- Picks up a thyristor's cathode potential for the return wire of its trigger circuit. Only trigger pulses flow in it; the load current must not.
- Datum: stack axis.
- Below: a flat copper strap, 26 mm across, with a 6.5 mm hole in the middle.
- Above: an insulating pressure block, 32 mm across, that passes 6 kN down to the strap. The pressure below must stay even.
- Through the middle: an insulating cup, about 4.75 mm across here. A 6.6 mm cap above it must not drop through.
- The wire, AWG24, is soldered at (16.3, 8.5), outside the block, on the bench. Part and block are then fitted together as one.
- The block above is made shorter by this part's thickness, so that should be small.
- One a module, 10,000 a year.

Even pressure is the hard point. A small tag under one side of the block would lift it there, so the part covers the strap's whole 26 mm face with one thickness of foil, 0.2 mm. The clamp force then also makes the contact, and no solder joint is needed on the strap.

The load current leaves through the strap beneath, while the foil only rests on top and carries the trigger's return.

The hole is 5 mm: the cup passes with about 0.1 mm all round, and the cap is held up.

A tail 1.6 mm wide runs out at y = 8.5 to x = 16.3. It stands 2.7 mm clear of the block's edge, enough to solder the wire. Its corners are rounded by 0.3 mm.

Soft copper beds down well. It is stamped from foil and tinned for the solder.

The model, in FreeCAD:

```python
"""Cathode washer. Clamped on the strap, outside the load current; its tail takes the auxiliary cathode wire."""

import math

import FreeCAD as App
import Part
from FreeCAD import Vector

CATHODE_D = 26
TAIL_W = 1.6
LEAF_T = 0.3
FOIL_T, FOIL_HOLE, AUX_X, AUX_Y = 0.2, 5, 16.3, 8.5


def root_fillet(y, side):
    """Points of the fillet between disc and tail edge: on the disc, midway, on the tail."""
    reach = CATHODE_D / 2 + LEAF_T
    cy = y + side * LEAF_T
    centre = Vector(math.sqrt(reach**2 - cy**2), cy, 0)
    on_disc = centre * (CATHODE_D / 2 / reach)
    on_tail = Vector(centre.x, y, 0)
    direction = (on_disc - centre) + (on_tail - centre)
    middle = centre + direction * (LEAF_T / direction.Length)
    return on_disc, middle, on_tail


low, high = AUX_Y - TAIL_W / 2, AUX_Y + TAIL_W / 2
low_disc, low_mid, low_tail = root_fillet(low, -1)
high_disc, high_mid, high_tail = root_fillet(high, 1)

# Rounded end of the tail
inset = LEAF_T * (1 - math.sqrt(0.5))
p1 = Vector(AUX_X - LEAF_T, low, 0)
p2 = Vector(AUX_X, low + LEAF_T, 0)
p3 = Vector(AUX_X, high - LEAF_T, 0)
p4 = Vector(AUX_X - LEAF_T, high, 0)

outline = Part.Wire([
    Part.Arc(low_disc, low_mid, low_tail).toShape(),
    Part.LineSegment(low_tail, p1).toShape(),
    Part.Arc(p1, Vector(AUX_X - inset, low + inset, 0), p2).toShape(),
    Part.LineSegment(p2, p3).toShape(),
    Part.Arc(p3, Vector(AUX_X - inset, high - inset, 0), p4).toShape(),
    Part.LineSegment(p4, high_tail).toShape(),
    Part.Arc(high_tail, high_mid, high_disc).toShape(),
    Part.Arc(high_disc, Vector(-CATHODE_D / 2, 0, 0), low_disc).toShape(),
])

washer = Part.Face(outline).extrude(Vector(0, 0, FOIL_T))
washer = washer.cut(Part.makeCylinder(FOIL_HOLE / 2, FOIL_T))

result = washer
Part.show(result)
```
